A toy's arm rolls in the end of a grip tube and is laid in from below. This part closes that end and completes the bearing. Along the tube's axis x runs outward, y is rearward and z up, in mm; the joint is z = 0.

- The upper half has radius 15, from x = 55 to 90.7. It has threads for 2.6 × 8 mm screws at (61, −10.6) and (76, 18.5), and 2.5 mm dowel holes at (84, −11.4) and (60.8, 12.6).
- A foot on the upper half, x 57.5 to 74 and y 8 to 24, is open below.
- The arm's journal is 15 across. Its flange, 20 across, ends at x = 70.7, and the arm's drum begins at x = 91.
- A lug on the flange, 4.8 wide, reaches radius 11.9. It points up at first, turns rearward and down, and must stop after half a turn.
- The arm loads the roll with 0.3 N·m. A latch on the upper half holds it at both ends of the half turn.
- 60,000 a year, used wet.

A bearing split along its axis needs its halves in line. Two 2.4 mm dowels set this half to the other before the two screws pull it up.

The part is an injection-moulded ABS half shell with 1.6 mm walls. Two cross walls carry the journal in half bores of 15.3 mm, which gives 0.3 mm of play. They stand about 18 mm apart, at x = 71 and at the outer end, so that a heavy claw cannot tilt the arm far. The inner wall begins at 70.9, just outside the flange, and keeps the arm from being pulled out.

At the bottom a block reaches in to radius 10.3. Its edge at y = −2.4 meets the lug's flank after exactly half a turn. If it had to hold 0.3 N·m, it would see 27 N at 11 mm.

A flat plate 1.6 mm thick closes the open foot.

CAD program (build123d, mm):

```python
"""Left sleeve. The underside of the whole tube, with its grip and the room for a paddle and its drive, is drawn upside down,
then trimmed to this end and turned over, so that the shell lies below z = 0 and its dowels stand up above it."""

import math
from build123d import *
from build123d import draft as draft_faces

WALL = 1.6
RIB = 1.2
DRAFT, LEAST_DRAFT, PIN_DRAFT = 1.0, 0.7, 0.55
PLAY = 0.3
PEG_D = 2.4
DOWEL_LENGTH = 2.8
AXLE_D = 4.0
REACH = 120  # length of cutters that run out of a piece
PILOT_D, PILOT_DEPTH, CLEAR_D, BOSS_D, WELL_D, SEAT = 2.1, 7.1, 2.9, 5.4, 5.4, 1.6
MODULE = 1.0
GRIP_MODULE = 1.5
RACK_TIP = 0.8
PINION_TEETH = 12
TRANSFER_TEETH = 12
STRUT_IN = 58
STRUT_OUT = 74
TUBE_R, SLEEVE_R, SLEEVE_FROM, TUBE_END, GRIP_HALF, GRIP_FRONT = 13, 15, 55, 90.7, 30, -39.2
GRIP_SCREWS, SLEEVE_SCREWS = [(x * s, y) for s in (1, -1) for x, y in ((22, -31), (24, 14))], [(61, -10.6), (76, 18.5)]
PADDLE_Y = -45
PADDLE_HALF = 23
PADDLE_R = 5.5
RINGS_R = 4.4
STEM_R = 2.5
GUIDE_X = 34.5
TRANSFER_X = 16
TRANSFER_LOW = -10.3
TRANSFER_POST_D = 6
RACK_TOP, RACK_ENDS, KEEL_HALF, KEEL_LOW = -3.3, (-37.4, -9.2), 5, -16.5
ARM_SWING = 117
OVERTRAVEL = 1.2
SLEEVE_DOWELS = [(84, -11.4), (60.8, 12.6)]
ROLL_LUG = (2.4, 11.9)
JOURNAL_R = 7.5
JOURNAL_RIBS = (71, 88.7)
TOP = Plane.XY
SIDE = Plane.YZ


def bearing(a, b):
    return math.degrees(math.atan2(b[1] - a[1], b[0] - a[0]))


TRANSFER_R = GRIP_MODULE * TRANSFER_TEETH / 2
TRANSFER_GEAR, STROKE = (TRANSFER_X, -RINGS_R - TRANSFER_R), math.radians(ARM_SWING) * MODULE * PINION_TEETH / 2  # of rack and plungers alike


def box(u0, u1, v0, v1, r=0):
    return [(u0, v0, r), (u1, v0, r), (u1, v1, r), (u0, v1, r)]


def square(at, width, r=0):
    return box(at[0] - width / 2, at[0] + width / 2, at[1] - width / 2, at[1] + width / 2, r)


def beside(before, at, after, by):
    """The mitre point at a corner of a line that runs `by` to the left."""
    a, b = math.radians(bearing(before or at, at if before else after)), math.radians(bearing(at if after else before, after or at))
    k = by / (1 + math.cos(a - b))
    return at[0] - k * (math.sin(a) + math.sin(b)), at[1] + k * (math.cos(a) + math.cos(b))


def inset(points, by):
    corners = list(zip(points[-1:] + points[:-1], points, points[1:] + points[:1]))
    way = math.copysign(1, sum(a[0] * b[1] - a[1] * b[0] for a, b, _ in corners))
    bulge = lambda a, b, c: math.copysign(1, way * math.sin(math.radians(bearing(b, c) - bearing(a, b))))
    return [(*beside(a, b, c, by * way), max(b[2] - by * bulge(a, b, c), 0) if b[2:] and b[2] else 0) for a, b, c in corners]


def strip(path, width=RIB):
    corners = list(zip([None] + path[:-1], path, path[1:] + [None]))
    return [beside(*c, width / 2) for c in corners] + [beside(*c, -width / 2) for c in reversed(corners)]


def sketch(points, on=TOP, level=0):
    """A face through corners (u, v) or (u, v, radius)."""
    at, runs = [on.from_local_coords((p[0], p[1], level)) for p in points], []
    for k, p in enumerate(points):
        r, back, ahead = p[2] if p[2:] else 0, (at[k - 1] - at[k]).normalized(), (at[(k + 1) % len(at)] - at[k]).normalized()
        half = math.radians(back.get_angle(ahead)) / 2
        runs.append([at[k] + back * (r / math.tan(half)), at[k] + (back + ahead).normalized() * (r / math.sin(half) - r),
                at[k] + ahead * (r / math.tan(half))] if r else [at[k]])
    edges = []
    for run, following in zip(runs, runs[1:] + runs[:1]):
        edges += [Edge.make_three_point_arc(*run)] if run[1:] else []
        edges += [Edge.make_line(run[-1], following[0])] if (run[-1] - following[0]).length > 1e-6 else []
    return Face(Wire(edges))


def prism(points, start, end, on=TOP, draft=DRAFT, edge=0):
    """The outline at height start, extruded to end and narrowing by the draft; edge rounds that end."""
    way = on.z_dir * math.copysign(1, end - start)
    with BuildPart() as feature:
        extrude(sketch(points, on, start), abs(end - start), dir=way, clean=False)
        if draft:
            draft_faces([f for f in feature.faces() if abs(f.normal_at().dot(way)) < 0.5], Plane(on.origin + on.z_dir * start, z_dir=way), draft)
        if edge:
            fillet(feature.faces().sort_by(Axis(on.origin, way))[-1].edges(), edge)
    return feature.solid()


def bar(points, start=-REACH, end=REACH, on=SIDE):
    return prism(points, start, end, on, 0)


def post(at, d, start, end, on=TOP, draft=DRAFT):
    """A round boss or hole, d across at start and narrowing toward end."""
    plane = Plane(on.from_local_coords((*at, start)), x_dir=on.x_dir + on.y_dir * 0.3, z_dir=on.z_dir * math.copysign(1, end - start))
    length = abs(end - start)
    return Solid.make_cone(d / 2, d / 2 - length * math.tan(math.radians(draft)), length, plane) if draft else Solid.make_cylinder(d / 2, length,
        plane)


def rod(at, d, start, end, on=TOP):
    return post(at, d, start, end, on, 0)


def turned(profile, on=TOP, at=(0, 0), half=False):
    """The profile (radius, height) revolved about the plane's normal; a cone that runs into the axis ends in a small flat."""
    origin, spoke = on.from_local_coords(at), on.x_dir if half else (on.x_dir * 0.3 - on.y_dir).normalized()
    flat = lambda end, near: [(0.7, end[1])] * (not end[0] and end[1] != near[1])
    profile = [profile[0], *flat(*profile[:2]), *profile[1:-1], *flat(*profile[:-3:-1]), profile[-1]]
    with BuildPart() as feature:
        revolve(sketch(profile, Plane(origin, x_dir=spoke, z_dir=spoke.cross(on.z_dir))), Axis(origin, on.z_dir), 180 if half else 360, clean=False)
    return feature.solid()


def half_round(r, start, end, chamfer=0):
    """The upper half of a cylinder along x, with draft on its ends."""
    rim = [(r, end - chamfer), (r - chamfer - 1, end + 1)] if chamfer else [(r, end + 1)]
    return common(turned([(0, start - 1), (r, start - 1), *rim, (0, end + 1)], SIDE, half=True),
        prism(box(start, end, -r - 1, r + 1), 0, r + 1, draft=LEAST_DRAFT))


def one(shape):
    return Compound([s for part in (shape if isinstance(shape, list) else [shape]) for s in part.solids()])


def less(solid, *others):
    return one(solid.cut(*others))


def common(solid, other):
    return one(solid.intersect(other))


def roofed(solid, facets, drop=0, on=TOP):
    """What lies under flat facets (u, v, height, rise along u, rise along v), lowered by drop."""
    for u, v, height, du, dv in facets:
        normal = on.z_dir - on.x_dir * du - on.y_dir * dv
        solid = less(solid, bar(square((0, 0), 4 * REACH), 0, 2 * REACH, Plane(on.from_local_coords((u, v, height - drop)), z_dir=normal)))
    return solid


def paired(solids, about=SIDE):
    return [s for solid in solids for s in (solid, solid.mirror(about))]


def around(solids, angles):
    return [solid.rotate(Axis.Z, angle) for solid in solids for angle in angles]


def pad(*solids):
    add(list(solids))


def cut(*solids):
    add(list(solids), mode=Mode.SUBTRACT)


def trim(solid):
    add(solid, mode=Mode.INTERSECT)


def screw_boss(at, well, top, on=TOP, face=0):
    """The boss of a half shell that parts at face and reaches up to top; well: the half that takes the screw's head."""
    way = math.copysign(1, top - face)
    return post(at, WELL_D + 2 * RIB if well else BOSS_D, face - way * 2, top, on, -LEAST_DRAFT)


def pilot(at, face, end, on=TOP):
    """The hole in which a screw cuts its thread."""
    return post(at, PILOT_D + 0.06, face - math.copysign(0.5, end - face), end, on, PIN_DRAFT)


def screw_holes(at, well, top, on=TOP, face=0, depth=PILOT_DEPTH):
    way = math.copysign(1, top - face)
    if well:
        return [post(at, WELL_D, face + way * SEAT, top, on, -LEAST_DRAFT), rod(at, CLEAR_D, face - way, face + way * 2, on)]
    return [pilot(at, face, face + way * depth, on)]


def dowel(at):
    """A pin that stands out of a half shell's face, and locates the other half."""
    r, tip = PEG_D / 2, PEG_D / 2 - DOWEL_LENGTH * math.tan(math.radians(PIN_DRAFT))
    return turned([(0, 1), (r, 1), (r, 0), (tip, 0.5 - DOWEL_LENGTH), (tip - 0.4, -DOWEL_LENGTH), (0, -DOWEL_LENGTH)], at=at)


def dowel_boss(at, top):
    return post(at, PEG_D + 2, -2, top, draft=-LEAST_DRAFT)


def tube_shell(lower, by=0):
    """The outside of a half of the cross tube and its grip, or, by a wall smaller, the room in it."""
    ear, floor = [(PADDLE_Y - 7.5 + by, -8), (PADDLE_Y - 7.5 + by, 7.5 - by, 7.4 - by)], WALL + 0.2 - KEEL_LOW
    back = [(-43.6, 7.6 - by), (-40 + by, floor - by), (-21, floor - by, 20), (-5, 12.6 - by)] if lower else [(-39, 8.6 - by), (-4, 12.6 - by)]
    grip = common(prism(box(-GRIP_HALF + by, GRIP_HALF - by, GRIP_FRONT + by if by else -60, -1), 0, 20), bar(ear + back + [(0, 12.6 - by), (0, -8)]))
    grip = grip if lower else roofed(grip, [(side * GRIP_HALF, -39, 6.2 - 1.4 * by, -side, 0.114) for side in (1, -1)])
    palm = prism(inset([(-46, 0), (-36, 21, 8), (36, 21, 8), (46, 0)], by), 0, 11.5 - by, edge=5 - by)
    return [half_round(TUBE_R - by, -SLEEVE_FROM - 3, SLEEVE_FROM + 3), *paired([half_round(SLEEVE_R - by, SLEEVE_FROM + by, TUBE_END - by)]), grip,
        palm]


def paddle_room(top):
    """The gap for the paddle, and the bearings of its shaft in the ears."""
    gap = box(-PADDLE_HALF - 0.3, PADDLE_HALF + 0.3, -60, GRIP_FRONT)
    hollow = common(prism(box(PADDLE_HALF + 2.2, GRIP_HALF - WALL, PADDLE_Y - 9, GRIP_FRONT - 0.1), -1, 9),
        bar([(PADDLE_Y - 5.9, -8), (PADDLE_Y - 5.9, 5.9, 5.8), (GRIP_FRONT + 2, 6.2), (GRIP_FRONT + 2, -8)]))
    opening = [prism(gap, -1, PADDLE_R + 0.3, draft=LEAST_DRAFT),
        prism(inset(gap, 0.2)[:2] + box(-PADDLE_HALF - 0.1, PADDLE_HALF + 0.1, -60, PADDLE_Y + 0.5)[2:], PADDLE_R, 12,
            draft=-DRAFT)] if top else [prism(gap, -0.1, 20, draft=-LEAST_DRAFT)]
    return opening + paired([hollow, rod((PADDLE_Y, 0), AXLE_D + PLAY, PADDLE_HALF, PADDLE_HALF + 3, SIDE)])


def tube_ribs():
    """Guides for the plungers, the hubs' bearings, and the stops of their roll."""
    wall = lambda x, back=22: prism(box(x - 0.1, x + 1.9, -22, back), 17, -2, draft=LEAST_DRAFT)
    crest = RINGS_R + RACK_TIP * GRIP_MODULE
    backing = prism(box(TRANSFER_X - 7, TRANSFER_X + 7, crest, crest + 1.9), 13, -2, draft=LEAST_DRAFT)
    stop = prism(box(JOURNAL_RIBS[0] - 2, JOURNAL_RIBS[0] + 1, -ROLL_LUG[0] - 3, -ROLL_LUG[0]), 16, 10.3)
    return paired([backing, wall(GUIDE_X, 9), *(wall(x) for x in JOURNAL_RIBS)]) + around([stop], (0, 180))


def tube_bearings():
    return [rod((0, 0), 2 * STEM_R + PLAY, GUIDE_X - 1, GUIDE_X + 3, SIDE),
        rod((0, 0), 2 * JOURNAL_R + PLAY, JOURNAL_RIBS[0] - 1, TUBE_END + 2, SIDE)]


def sleeve_lug(top):
    return prism(box(SLEEVE_SCREWS[1][0] - 4.4, SLEEVE_SCREWS[1][0] + 4.4, 10, SLEEVE_SCREWS[1][1] + 4.4, 3), 0, top)


def tube_bosses(well):
    x, y = SLEEVE_SCREWS[0]
    return [*(screw_boss(p, well, 20) for p in GRIP_SCREWS),
        *paired([screw_boss((x, y), well, 16), prism(strip([(x, y), (x, -17)], 5.6), 16, -2, draft=LEAST_DRAFT),
            *(dowel_boss(p, 16) for p in SLEEVE_DOWELS)])]


start = SLEEVE_FROM + 0.1
end = 100

deep, keel, rack_end = 0.15 - TRANSFER_LOW, 0.15 - KEEL_LOW, RACK_ENDS[1] + STROKE + OVERTRAVEL
seat = (TRANSFER_POST_D - 0.15) / 2
runners = [prism(box(-0.9, 0.9, -14, rack_end + 1), 18, deep), prism(box(-5, 5, rack_end, rack_end + 1.8), 14, -RACK_TOP),
    *paired([post(TRANSFER_GEAR, TRANSFER_POST_D + 3.4, 18, deep), prism(box(2.4, 4, rack_end + 1, rack_end + 8), 14, -RACK_TOP)])]
with BuildPart() as shell:
    pad(*tube_shell(True), *paired([sleeve_lug(5), prism(box(STRUT_IN - 0.5, STRUT_OUT, 8, 24), 0, WALL)]))
    kept = tube_ribs() + tube_bosses(True) + runners
    for room in tube_shell(True, WALL):
        cut(less(room, *kept))
    cut(*paddle_room(False),
        prism(box(-KEEL_HALF - 0.45, KEEL_HALF + 0.45, GRIP_FRONT - 6, GRIP_FRONT + 4), -1, keel),
        *(h for p in GRIP_SCREWS for h in screw_holes(p, True, 22)),
        *paired([*(h for p in SLEEVE_SCREWS for h in screw_holes(p, True, 20)), *tube_bearings(),
            turned([(0, deep - 1), (seat + 0.4, deep - 1), (seat + 0.4, deep), (seat, deep + 0.4), (seat, deep + 3), (0, deep + 3)], at=TRANSFER_GEAR)]))
    # a shelf in the grip, which the trim below takes off, and the dowels that locate this half
    pad(bar(box(-KEEL_HALF - 1.5, KEEL_HALF + 1.5, PADDLE_Y - 1.5, GRIP_FRONT + 1, 0.5), keel, keel + WALL, TOP),
        *paired([dowel(p) for p in SLEEVE_DOWELS]))
    trim(prism(box(start, end, -70, 40), -DOWEL_LENGTH - 0.5, 22, draft=DRAFT))
    mirror(about=TOP, mode=Mode.REPLACE)

result = shell.part
```
